Two of these cranks drive the discs of a cycloidal reducer. Measure from the plane between the discs, positive toward the gear.

On either side of that plane sits one disc, riding on a roller-and-cage set 24 x 34 x 11 that runs directly on the crank. The discs orbit by 1.3 mm, exactly opposite. Washers of 1 mm follow from ±11.5, then tapered bearing cones, bore 15, from ±12.5 to ±23.5.

A gear sits from 32 to 39, held by a 15 mm shaft circlip that starts at 38.5. Its bore has 12 involute spline teeth, module 1, 20°, shift +0.45, 11.5 inside and 15 outside. A sleeve, bore 15, stands between the gear and the cone on its side. It and that cone go on over the splined end. Nothing may pass 43.

Each disc pushes with up to 5.1 kN in steady running at 600 rpm, and 13 kN at peak. The gear brings 15 N m at peak, through 20° teeth on a pitch circle of 54. Both cranks in a reducer must be timed alike. Quantity: 12,000 a year.

Rollers run straight on the eccentrics, so their surface must be as hard as a bearing ring over a tough core. That means 16MnCr5, turned from bar, carburised and ground between centres.

The two eccentrics are 24 across and 10.5 wide, set 1.3 mm to opposite sides. A 2 mm waist of 20.4 between them lets the wheel run out clear of both. The journals are 15.015, for a press fit in the cones.

The spline is 14.9 over its tips, so the sleeve and the cone on that side slip over it. Before it comes a neck of 10.3, just under the spline's root, where the hob runs out. The hob may be up to 32 across; one of 50 would cut about 2 mm into the journal.

In the neck, 15 N m gives 16 x 15,000 / (π x 10.3³) = 70 MPa in shear. The tooth force, 15,000 / (27 x cos 20°) = 591 N, acts 12 mm from the journal and adds 32 x 591 x 12 / (π x 10.3³) = 66 MPa in bending. Together that is √(66² + 3 x 70²) = 138 MPa. Beside an eccentric the journal may bear more: if one cone took all 13 kN, 6.5 mm from the eccentric, it would bend with 32 x 13,000 x 6.5 / (π x 15³) = 255 MPa. Both are well under the 600 MPa or so at which the core yields.

A notch in the plain end, 3 wide and 2 deep, sets the angle for both offset turning jaws and for the hob. That times every crank alike.

The model, in FreeCAD:

```python
"""Crankshaft."""

import math
import FreeCAD as App
import Part
from FreeCAD import Vector

LEAD = 0.5  # lead-in on bores, spigots and shaft ends
PRESS = 0.015  # a shaft stands this much over the bore of the ring that is pressed on it
PIN_L = 23
THROW = 1.3
PRESSURE_ANGLE = 20
PLANET_T = 7
RECESS_DEPTH = 0.5
SPLINE_TEETH, SPLINE_MODULE, SPLINE_SHIFT, SPLINE_D = 12, 1, 0.45, 14.9
SPLINE_PLAY = 0.005  # a push fit: planets are matched to cranks by size class after hardening
TAPER_BEARING = (15, 35, 11.75)
CONE_W = 11
ROLLER_CAGE = (24, 34, 11)
CRANK_WASHER = (15, 28, 1)  # AS 1528
GEAR_CLIP = (15, 14.3, 1, 2.2, 3.6)  # DIN 471
CLIP_PLAY = 0.1
ECCENTRIC_W = PIN_L / 2
CONE_AT = ECCENTRIC_W + CRANK_WASHER[2]
JOURNAL_D, JOURNAL_END = TAPER_BEARING[0] + PRESS, CONE_AT + CONE_W
GEAR_AT = 32
CRANK_END = 42
GEAR_CLIP_AT = GEAR_AT + PLANET_T - RECESS_DEPTH
NECK_D = 10.3  # the hob runs out here
WAIST_D, WAIST_W = 20.4, 2  # and the wheel here, between the eccentrics
CENTRE_D = 3  # centre holes for grinding
INDEX_W, INDEX_R, INDEX_DEPTH = 3, 5, 2  # the notch in the plain end that times eccentrics and spline to each other
ORIGIN, UP = Vector(0, 0, 0), Vector(0, 0, 1)


def polar(r, angle):
    return Vector(r * math.cos(math.radians(angle)), r * math.sin(math.radians(angle)), 0)


def broken(corners):
    """An outline of (r, z) corners; a third number chamfers that corner."""
    points = []
    for before, (r, z, *size), after in zip([corners[-1], *corners], corners, [*corners[1:], corners[0]]):
        for other in (before, after) if size else ():
            share = size[0] / math.hypot(other[0] - r, other[1] - z)
            points.append((r + (other[0] - r) * share, z + (other[1] - z) * share))
        points += [] if size else [(r, z)]
    return points


def section(corners):
    """The half section of a round piece, ready to revolve about Z."""
    points = [Vector(r, 0, z) for r, z in broken(corners)]
    return Part.Face(Part.makePolygon([*points, points[0]]))


def flank(module, teeth, shift, root_d, tip_d, thinner):
    """One involute flank as (radius, degrees from the tooth's middle), from root to tip."""
    alpha = math.radians(PRESSURE_ANGLE)
    base = module * teeth / 2 * math.cos(alpha)
    half = (math.pi / 2 + 2 * shift * math.tan(alpha) - thinner / module) / teeth + math.tan(alpha) - alpha
    low = max(base, root_d / 2)
    radii = [low + (tip_d / 2 - low) * (k / 4) ** 1.5 for k in range(5)]
    points = [(r, math.degrees(half - math.tan(math.acos(base / r)) + math.acos(base / r))) for r in radii]
    return points if low == root_d / 2 else [(root_d / 2, points[0][1]), *points[1:]]


def through(points):
    curve = Part.BSplineCurve()
    curve.interpolate(points)
    return curve.toShape()


def toothed(teeth, side):
    """A gear's outline from one flank, with a tooth on +X."""
    (root, foot), (tip, top), step = side[0], side[-1], 360 / teeth
    edges = []
    for middle in (k * step for k in range(teeth)):
        edges += [
            through([polar(r, middle - a) for r, a in side]),
            Part.Arc(polar(tip, middle - top), polar(tip, middle), polar(tip, middle + top)).toShape(),
            through([polar(r, middle + a) for r, a in reversed(side)]),
            Part.Arc(polar(root, middle + foot), polar(root, middle + step / 2), polar(root, middle + step - foot)).toShape(),
        ]
    return Part.Face(Part.Wire(edges))


def slot(start, end, width):
    """A slot along +X, round at its start and square at its end."""
    half = width / 2
    upper, lower = Vector(start + half, half, 0), Vector(start + half, -half, 0)
    nose = Part.Arc(upper, Vector(start, 0, 0), lower).toShape()
    sides = Part.makePolygon([lower, Vector(end, -half, 0), Vector(end, half, 0), upper])
    return Part.Face(Part.Wire([nose, *sides.Edges]))


def root_d(module, teeth, shift):
    return module * (teeth - 2.5 + 2 * shift)


SPLINE_FLANK = flank(SPLINE_MODULE, SPLINE_TEETH, SPLINE_SHIFT, root_d(SPLINE_MODULE, SPLINE_TEETH, SPLINE_SHIFT), SPLINE_D, SPLINE_PLAY)

journal, spline, neck, groove = JOURNAL_D / 2, SPLINE_D / 2, NECK_D / 2, GEAR_CLIP[1] / 2
clip_top = GEAR_CLIP_AT + GEAR_CLIP[2] + CLIP_PLAY

splined_end = section([
    (0, CRANK_END), (spline, CRANK_END, 2 * LEAD), (spline, clip_top), (groove, clip_top), (groove, GEAR_CLIP_AT), (spline, GEAR_CLIP_AT),
    (spline, GEAR_AT - 1), (0, GEAR_AT - 1),
]).revolve(ORIGIN, UP, 360)
splined_end = splined_end.common(toothed(SPLINE_TEETH, SPLINE_FLANK).extrude(Vector(0, 0, CRANK_END)))

shaft = section([
    (0, GEAR_AT - 1), (neck, GEAR_AT - 1), (neck, JOURNAL_END), (journal, JOURNAL_END, LEAD), (journal, -JOURNAL_END, LEAD), (0, -JOURNAL_END),
]).revolve(ORIGIN, UP, 360)

eccentrics = []
for side in (1, -1):
    cheek = section([(0, 0), (ROLLER_CAGE[0] / 2, 0), (ROLLER_CAGE[0] / 2, side * ECCENTRIC_W, LEAD), (0, side * ECCENTRIC_W)])
    eccentrics.append(cheek.revolve(ORIGIN, UP, 360).translated(Vector(side * THROW, 0, 0)))

crank = shaft.multiFuse([splined_end, *eccentrics]).removeSplitter()

waist = slot(WAIST_D / 2, WAIST_D / 2 + 4 * WAIST_W, WAIST_W).rotated(ORIGIN, Vector(1, 0, 0), 90)
crank = crank.cut(waist.revolve(ORIGIN, UP, 360))

centre_depth = CENTRE_D / 2 / math.tan(math.radians(30))
for end, inward in ((CRANK_END, -1), (-JOURNAL_END, 1)):
    crank = crank.cut(Part.makeCone(CENTRE_D / 2, 0, centre_depth, Vector(0, 0, end), Vector(0, 0, inward)))

notch = slot(INDEX_R - INDEX_W / 2, JOURNAL_D, INDEX_W).translated(Vector(0, 0, -JOURNAL_END))
crank = crank.cut(notch.extrude(Vector(0, 0, INDEX_DEPTH)))

result = crank.removeSplitter()
Part.show(result)
```
